At the top of a robot's mast, a cloth bellows hangs from a round plate. I need the clamp piece that presses its upper flange against the plate from below; 100 pieces a year.

Diameters about the mast axis: plate 250 mm, with four M5 threads on a 220 mm circle at 45°, 135°, 225° and 315°; cloth flange 242 mm; cloth body just below it 194 mm. Further down the cloth widens to 286 mm and ends in a 334 mm flange. Cloth and plate are already in place when the clamp is fitted. The cloth weighs 1.5 kg. Expect condensation.

A closed ring small enough to grip the upper flange cannot get there: the 242 mm flange and the plate block it from above, and the 334 mm foot flange blocks it from below. So the clamp is a half ring, and two identical halves are slid in from the sides.

Each is laser cut from 3 mm 5052 aluminium and powder coated. The inside diameter of 198 mm clears the 194 mm cloth body by 2 mm, and the outside matches the flange at 242 mm. Each cut end stops 0.5 mm short of the centre line, so the halves leave a 1 mm gap and never butt before they clamp.

Two 5.5 mm holes per half, on the 220 mm circle at 45° either side of its middle, meet the plate's threads. The cloth's 15 N is a trivial load for them.

The part in build123d (millimetres):

```python
"""Top ring. One of two halves, which go under the bellows' upper flange."""

from math import cos, radians, sin
from build123d import *

RING = 3
TOP_RING = (198, 242, 220)
CLEAR = {3: 3.4, 4: 4.5, 5: 5.5, 6: 6.6, 8: 9, 10: 11}


def on_circle(d, count=4, start=45):
    return [(d / 2 * cos(radians(start + 360 * k / count)), d / 2 * sin(radians(start + 360 * k / count))) for k in range(count)]


def make_clamp_ring(inside, outside, circle):
    with BuildPart() as ring:
        with BuildSketch():
            Circle(outside / 2)
            Circle(inside / 2, mode=Mode.SUBTRACT)
            with Locations(on_circle(circle)):
                Circle(CLEAR[5] / 2, mode=Mode.SUBTRACT)
        extrude(amount=RING)
    return ring.part


with BuildPart() as half:
    add(make_clamp_ring(*TOP_RING))
    split(bisect_by=Plane.YZ.offset(0.5))

result = half.part
```
